This piece closes the gear room of a high-torque servo and bolts the servo to the airframe. Datum: the servo's underside and centre, y toward the cable.
- It sits on a body 65 x 30 whose spigot, 63.28 x 28.28, rises from 27.4 to 29.6, with a 0.7 seal cord round it. M2.5 screws on 23 x 58 come up to 37.1.
- Output axis, y 16.2: wheel 27.44 across, 34.45 to 40.45; two stacked bearings 14 x 3.5, ending at 51.5, loaded with 467 N (818 N with the shortest horn); an 8 x 1 O-ring above them on the 8 mm shaft, which narrows from 53.3.
- Gear pins at y -1.3 and -16.9 end in bushes 8 across, tops at 47.2. Other wheels are up to 26.2 across and reach 44.05.
- The mounting plate lies below 37. Its screws pass through rubber grommets that need 6 mm holes on 74.5 x 17.5.

Outdoors, dust and spray, -20 to 60 °C. 1,500 a year.

Bearings and bushes must line up within hundredths, so I mill the case from 6061-T6 and cut all the seats from below in one set-up.

The gear room is 27 wide, which leaves 1.5 walls. Beside the output wheel I relieve them to 1.0 for 0.25 of tip clearance. The ceiling is at 44.5 and the shoulder at 46. Bearings and bushes need more depth, so a raised cover over them goes to 48, with a lobe over the outer bush; 0.8 of roof remains above the bushes. Two troughs take weight out of the thick roof and leave 1.0.

A 16.5 boss leaves 1.26 round the bearings. Its closed groove, 9.7 x 1.2, squeezes the O-ring by 15% and sits just below the point where the shaft narrows.

Ears 3 thick carry the four 6 mm holes, slotted to the ends. The skirt is 0.8 thick with 0.12 play, so the gear pins locate the case. The screws engage 7.5 of thread.

CAD program (build123d, mm):

```python
"""Top case."""

import math
from dataclasses import dataclass
from build123d import *

BODY_L, BODY_W, BODY_H = 65, 30, 48
CORNER_R = 2
EDGE = 0.4  # chamfer on the top and bottom edges
SHOULDER_Z = 46
EAR_SPAN = 82
EAR_Z, EAR_T = 37, 3
MOUNT_X, MOUNT_Y = 17.5, 74.5  # giant-scale servo bay, for four rubber grommets; a cut-out of 31 x 68.5 lets the lead's boot through a plate up to 6 thick
MOUNT_D, MOUNT_SLOT = 6, 2.6
COVER_ARC_Y, COVER_END_Y = 14.7, -18.6  # raised gear cover: centre of its round end, and its square end
LOBE_Y, LOBE_R, LOBE_BLEND = -17.6, 8.3, 2
SHOULDER_EDGE_Y = (23.2, -20.6)  # the shoulder's chamfer runs out here, on either side of the gear cover
RUN_OUT = 0.3  # the chamfer's cone has its point this far outside the wall
BOSS_D, BOSS_EDGE = 16.5, 0.7
BOSS_Z = 54
OUTPUT_Y = 16.2
WALL, SKIRT = 1.5, 0.8
SPIGOT_H = 2.2
SEAL_GAP = 0.55
DECK_Z = 29.6
CEILING_Z = 44.5  # of the gear room
TROUGH_Z, TROUGH_W, TROUGH_X, TROUGH_Y = 47, 6.35, 10.2, (7, -13)  # two lightening troughs, 3 clear of the bushes
CAVITY_R = 4.5
SCREW_X, SCREW_Y = 23, 58
SCREW_D = 2.5
SCREW_THREAD, SCREW_TAP_D, SCREW_DRILLED = 8.5, 2.05, 10.5
POST_WALL = 2.5
LEAD_IN = 0.3


@dataclass(frozen=True)
class Teeth:
    """Involute teeth; backlash is what comes off each tooth's thickness, topped the blank's diameter where the teeth are stubbed."""

    count: int
    module: float
    shift: float
    backlash: float = 0.025
    angle: float = 20
    topped: float = 0

    @property
    def pitch_d(self):
        return self.module * self.count

    @property
    def tip_d(self):
        return self.topped or self.module * (self.count + 2 + 2 * self.shift)

    @property
    def root_d(self):
        return self.module * (self.count - 2.5 + 2 * self.shift)

    def half_angle(self, radius):
        """Half the angle that a tooth spans at this radius."""
        pressure = math.radians(self.angle)
        there = math.acos(min(1, self.pitch_d / 2 * math.cos(pressure) / radius))
        thickness = self.module * (math.pi / 2 + 2 * self.shift * math.tan(pressure)) - self.backlash
        return math.degrees(thickness / self.pitch_d + (math.tan(pressure) - pressure) - (math.tan(there) - there))


FIRST_PINION, SECOND_WHEEL = Teeth(14, 0.4, 0.4), Teeth(64, 0.4, -0.4, 0.07)
THIRD_PINION, OUTPUT_WHEEL = Teeth(12, 0.7, 0.4), Teeth(38, 0.7, -0.4)
MIDDLE_Y = OUTPUT_Y - (THIRD_PINION.pitch_d + OUTPUT_WHEEL.pitch_d) / 2
OUTER_Y = MIDDLE_Y - (FIRST_PINION.pitch_d + SECOND_WHEEL.pitch_d) / 2
THRUST_PLAY = 0.25  # end float on each pin; the toleranced lengths add up to 0.15 either way
THIRD_LIFT = 0.1  # the share of it that lies between the middle pin's two gears
BUSH_D = 8
BUSH_L = 3
BUSH_SEAT_Z = 47.2
TIP_ROOM = 0.25  # between a wheel's tips and the case
THIRD_FACE = 3
SECOND_TOP_Z = BUSH_SEAT_Z - BUSH_L - THRUST_PLAY
THIRD_TOP_Z = SECOND_TOP_Z + THIRD_LIFT
THIRD_WHEEL_Z = THIRD_TOP_Z - THIRD_FACE
SHAFT_HOLE_D = 8.2
UPPER_BEARING = (8, 9.5, 10, 14, 3.5)  # open MR148, two side by side
UPPER_SEAT_D, UPPER_SEAT_Z = 13.985, CEILING_Z + 2 * UPPER_BEARING[4]  # 14 M6
SEAT_RELIEF_D, SEAT_RELIEF = 11.5, 0.1
GLAND_D, GLAND_W, GLAND_Z = 9.7, 1.2, 52.1  # a closed groove round the ground journal: squeeze 15%, fill 77%


def body_outline(inset=0.0, length=BODY_L):
    """The case seen from above, or a skirt or spigot that lies so far inside it."""
    with BuildSketch() as outline:
        RectangleRounded(BODY_W - 2 * inset, length - 2 * inset, CORNER_R)
    return outline.sketch


def cut_corners(width, length, post_wall):
    """A rectangle whose corners are cut off, post_wall short of the case screws."""
    x, y = width / 2, length / 2
    reach = round((SCREW_X + SCREW_Y) / 2 - post_wall * math.sqrt(2), 1)
    half = [(reach - y, -y), (x, x - reach), (x, reach - x), (reach - y, y)]
    return half + [(-u, -v) for u, v in half]


def octagon(corners, radius=CORNER_R):
    with BuildSketch() as outline:
        Polygon(*corners, align=None)
        fillet(outline.vertices(), radius)
    return outline.sketch


def cavity_outline():
    return octagon(cut_corners(BODY_W - 2 * WALL, BODY_L - 2 * WALL, POST_WALL), CAVITY_R)


def cover_outline():
    """The raised gear cover: round over the output gear, with a lobe over the outer pin."""
    with BuildSketch() as outline:
        with BuildLine():
            x = BODY_W / 2
            Polyline((-x, COVER_ARC_Y), (-x, COVER_END_Y), (x, COVER_END_Y), (x, COVER_ARC_Y))
            ThreePointArc((x, COVER_ARC_Y), (0, COVER_ARC_Y + x), (-x, COVER_ARC_Y))
        make_face()
        with Locations((0, LOBE_Y)):
            Circle(LOBE_R)
        fillet(outline.vertices().filter_by_position(Axis.Y, COVER_END_Y - 0.01, COVER_END_Y + 0.01), LOBE_BLEND)
    return outline.sketch


def screw_places():
    return [(x * SCREW_X / 2, y * SCREW_Y / 2) for x, y in ((-1, -1), (1, -1), (1, 1), (-1, 1))]


def mount_places():
    return [(x * MOUNT_X / 2, y * MOUNT_Y / 2) for x, y in ((-1, -1), (1, -1), (1, 1), (-1, 1))]


UP = (Align.CENTER, Align.CENTER, Align.MIN)
DOWN = (Align.CENTER, Align.CENTER, Align.MAX)


def at_height(z):
    return Plane.XY.offset(z)


def circles_at(part, z, diameter):
    """The round edges of that diameter at height z."""
    level = part.edges().filter_by(GeomType.CIRCLE).filter_by_position(Axis.Z, z - 0.001, z + 0.001)
    return level.filter_by(lambda edge: abs(edge.radius - diameter / 2) < 0.001)


def rim_at(part, z):
    """The outer edges of the largest flat face at height z."""
    level = part.faces().filter_by(Plane.XY).filter_by_position(Axis.Z, z - 0.001, z + 0.001)
    return level.sort_by(SortBy.AREA)[-1].outer_wire().edges()


skirt_z = DECK_Z - SPIGOT_H + SEAL_GAP
with BuildPart() as case:
    # Body, with a chamfer round each end of the shoulder
    with BuildSketch(at_height(skirt_z)):
        add(body_outline())
    extrude(amount=SHOULDER_Z - skirt_z)
    chamfer(rim_at(case, SHOULDER_Z), EDGE)
    with Locations((0, sum(SHOULDER_EDGE_Y) / 2, SHOULDER_Z)):
        Box(BODY_W, SHOULDER_EDGE_Y[0] - SHOULDER_EDGE_Y[1], EDGE, align=DOWN)
    with Locations(*[(side * (BODY_W / 2 + RUN_OUT), y, SHOULDER_Z - EDGE - RUN_OUT) for side in (-1, 1) for y in SHOULDER_EDGE_Y]):
        Cone(0, 1, 1, align=UP, mode=Mode.SUBTRACT)
    # Gear cover and output boss
    with BuildSketch(at_height(SHOULDER_Z)):
        add(cover_outline())
    extrude(amount=BODY_H - SHOULDER_Z)
    chamfer(rim_at(case, BODY_H), EDGE)
    with Locations((0, OUTPUT_Y, BODY_H)):
        Cylinder(BOSS_D / 2, BOSS_Z - BODY_H, align=UP)
    chamfer(rim_at(case, BOSS_Z), BOSS_EDGE)
    # Ears, with four holes that open to the ends
    with BuildSketch(at_height(EAR_Z)):
        add(body_outline(length=EAR_SPAN))
        with Locations(*mount_places()):
            Circle(MOUNT_D / 2, mode=Mode.SUBTRACT)
        with GridLocations(MOUNT_X, EAR_SPAN, 2, 2):
            Rectangle(MOUNT_SLOT, MOUNT_D, mode=Mode.SUBTRACT)
    extrude(amount=EAR_T)
    # Skirt and gear room
    with BuildSketch(at_height(skirt_z)):
        add(body_outline(SKIRT))
    extrude(amount=DECK_Z - skirt_z, mode=Mode.SUBTRACT)
    with BuildSketch(at_height(DECK_Z)):
        add(cavity_outline())
    extrude(amount=CEILING_Z - DECK_Z, mode=Mode.SUBTRACT)
    with Locations((0, OUTPUT_Y, DECK_Z)):
        Cylinder(OUTPUT_WHEEL.tip_d / 2 + TIP_ROOM, THIRD_WHEEL_Z - DECK_Z, align=UP, mode=Mode.SUBTRACT)
    with BuildSketch(at_height(CEILING_Z)):
        with Locations(*[(side * TROUGH_X, sum(TROUGH_Y) / 2) for side in (-1, 1)]):
            SlotCenterToCenter(TROUGH_Y[0] - TROUGH_Y[1], TROUGH_W, rotation=90)
    extrude(amount=TROUGH_Z - CEILING_Z, mode=Mode.SUBTRACT)
    # Seats for the upper bearings, the O-ring and the two bushes
    with Locations((0, OUTPUT_Y, CEILING_Z)):
        Cylinder(UPPER_SEAT_D / 2, UPPER_SEAT_Z - CEILING_Z, align=UP, mode=Mode.SUBTRACT)
        Cylinder(SEAT_RELIEF_D / 2, UPPER_SEAT_Z + SEAT_RELIEF - CEILING_Z, align=UP, mode=Mode.SUBTRACT)
        Cylinder(SHAFT_HOLE_D / 2, BOSS_Z - CEILING_Z, align=UP, mode=Mode.SUBTRACT)
    with Locations((0, OUTPUT_Y, GLAND_Z)):
        Cylinder(GLAND_D / 2, GLAND_W, align=UP, mode=Mode.SUBTRACT)
    with Locations((0, MIDDLE_Y, CEILING_Z), (0, OUTER_Y, CEILING_Z)):
        Cylinder(BUSH_D / 2, BUSH_SEAT_Z - CEILING_Z, align=UP, mode=Mode.SUBTRACT)
    chamfer(circles_at(case, CEILING_Z, BUSH_D) + circles_at(case, CEILING_Z, UPPER_SEAT_D), LEAD_IN)
    # Tapped holes for the case screws
    with Locations(*[(x, y, DECK_Z) for x, y in screw_places()]):
        Cylinder(SCREW_D / 2, SCREW_THREAD, align=UP, mode=Mode.SUBTRACT)
        Cylinder(SCREW_TAP_D / 2, SCREW_DRILLED, align=UP, mode=Mode.SUBTRACT)

result = case.part
```
